Each outrigger beam of a palletizing robot's base rests at its tip on a bent floor bracket, 60 mm wide and 5 mm thick. We need a stiffener for each open side of that bracket.

Datum: floor z = 0, inner face of the bracket's upright x = 0, x positive toward the robot.
- The underside of the beam's seat is at z = 82 and runs to x = 45.
- The bend between seat and upright has an inside radius of 5.
- At the bottom the upright bends away outward; its inner face is straight only above z = 10.
- Nothing may stand out beyond the bracket's 60 mm width.

The robot's peak moment of 1530 N m, taken at 1.7 m, puts 0.9 kN on the seat, up or down. Pallet trucks will hit it. Indoor floor, wet mopping. 800 a year.

The seat is a short shelf on a single bend. With 900 N at its middle, the bend sees 900 x 0.0225 = 20 N m. On a 60 x 5 section that is 81 MPa: safe, but springy, and a truck's knock comes on top. A web in each side ties seat to upright and takes the bending out of the corner.

I cut it from 3 mm S235, which welds well to the 5 mm bracket. It is a flat laser part, 45 x 72 mm, so it fills the corner from the upright to the seat's end.

Two details come from the bends. The top corner is cut back 5 x 5, which clears the inside radius by about 1.5 mm, so the plate seats on both flats. The lower edge stops at z = 10, where the upright's straight face ends; that also keeps it off the wet floor. Being symmetrical through its thickness, one part serves both sides.

The part in FreeCAD (millimetres):

```python
"""Bracket cheek. Closes a side of the floor bracket under the beam's tip; its corner is cut back from the bend.

Drawn lying flat: y is the height above the floor and z the thickness. x = 0 is the outer face of the bracket's upright
and x runs away from the robot, so the upright's inner face, the brief's x = 0, is at x = -5 here, and the seat's end at x = -50.
"""

import FreeCAD as App
import Part
from FreeCAD import Vector

DECK_Z = 195
SKIN = 2
BEAM_CAP = 3
ANCHOR = 5
UNDER = DECK_Z - SKIN
BEAM = (80, 100, 4)
ANCHOR_SEAT = (50, 60)  # the floor bracket under a beam's tip, along and across the beam
SLEEVE = (90, 110, 4)
SLEEVE_Z = UNDER - SLEEVE[1] / 2
BEAM_Z = SLEEVE_Z - 1


def prism(points, z0, z1):
    corners = [Vector(x, y, z0) for x, y in points]
    return Part.Face(Part.makePolygon(corners + corners[:1])).extrude(Vector(0, 0, z1 - z0))


top = BEAM_Z - BEAM[1] / 2 - ANCHOR
cheek = prism([(-ANCHOR_SEAT[0], 2 * ANCHOR), (-ANCHOR, 2 * ANCHOR), (-ANCHOR, top - ANCHOR), (-2 * ANCHOR, top), (-ANCHOR_SEAT[0], top)], -BEAM_CAP / 2, BEAM_CAP / 2)

result = cheek
Part.show(result)
```
